Hinge half for a heavy insulated freezer door; two per door, 3,000 a year.

Everything is measured from the hinge axis, with the door shut. The door's side face is 27 mm inboard of the axis. It offers two M8 threads, 45 and 75 mm in front of the axis, at the same height. The fixed hinge half sits directly below, and its 12 mm pin stands up 50 mm. The door runs on two bought plastic bushes, pushed in from above and below: 14 mm outside, 11 mm long, with a flange 1 mm thick and 20 mm across. It must lift off the pin.

The door weighs about 50 kg, with its centre 580 mm from the axis, and the hinges are 1,240 mm apart. When latched, the seals push the door forward with up to 525 N at each hinge. It swings 205°. Indoor air, wiped with ethanol.

Seen from above, the part has one constant outline: a round knuckle, a neck and a flat leaf. So it is an aluminium 6061-T6 extrusion, sawn into 50 mm lengths, drilled, reamed and anodised.

The 50 mm height matches the pin: with the 1 mm bush flange below, the pin fills the bore to within 1 mm of the top. The bore is 14 mm right through, so the bushes press in from both ends and the door can lift off. The knuckle is 24 mm across, which leaves a 5 mm wall and covers the bush flanges.

The leaf is 10 mm thick and lies flat on the door's side, with two 9 mm holes for the screws. The door's weight pulls sideways with 50 × 9.81 × 580/1,240 ≈ 230 N. At the first screw hole, the worst section, this and the seals give (230 × 45 + 525 × 22)/683 ≈ 32 MPa. That is low for this alloy, and a hinge that hardly bends keeps the seals evenly squeezed.

The part in CadQuery (millimetres):

```python
"""Door leaf."""

import cadquery as cq

BOLT_PITCH = 30
HINGE_OUT = 27
HINGE_D = 24
LEAF_H = 50
BUSH_D = 14
LEAF_T = 10
LEAF_BOLTS = 60
BOTH = (-1, 1)


def hinge_leaf(hand):
    """An aluminium extrusion: knuckle on the axis, leaf toward +y (cabinet) or -y (door)."""
    back, end = -HINGE_OUT, LEAF_BOLTS + BOLT_PITCH / 2 + 12
    section = [(back, end), (back, 8), (-7, -7), (4, 8), (back + LEAF_T, 24), (back + LEAF_T, end)]
    knuckle = cq.Workplane("XY").circle(HINGE_D / 2).extrude(LEAF_H / 2, both=True)
    bolts = (
        cq.Workplane("YZ", origin=(back + LEAF_T / 2, 0, 0))
        .pushPoints([(hand * (LEAF_BOLTS + s * BOLT_PITCH / 2), 0) for s in BOTH])
        .circle(9 / 2)
        .extrude(LEAF_T, both=True)
    )
    return (
        cq.Workplane("XY")
        .polyline([(x, hand * y) for x, y in section])
        .close()
        .extrude(LEAF_H / 2, both=True)
        .union(knuckle)
        # the section's corners all lie on the leaf's side of the axis
        .edges("|Z")
        .filter(lambda e: e.Center().x < 0)
        .fillet(3)
        .cut(bolts)
    )


bore = cq.Workplane("XY").circle(BUSH_D / 2).extrude(LEAF_H, both=True)
result = hinge_leaf(-1).cut(bore)
```
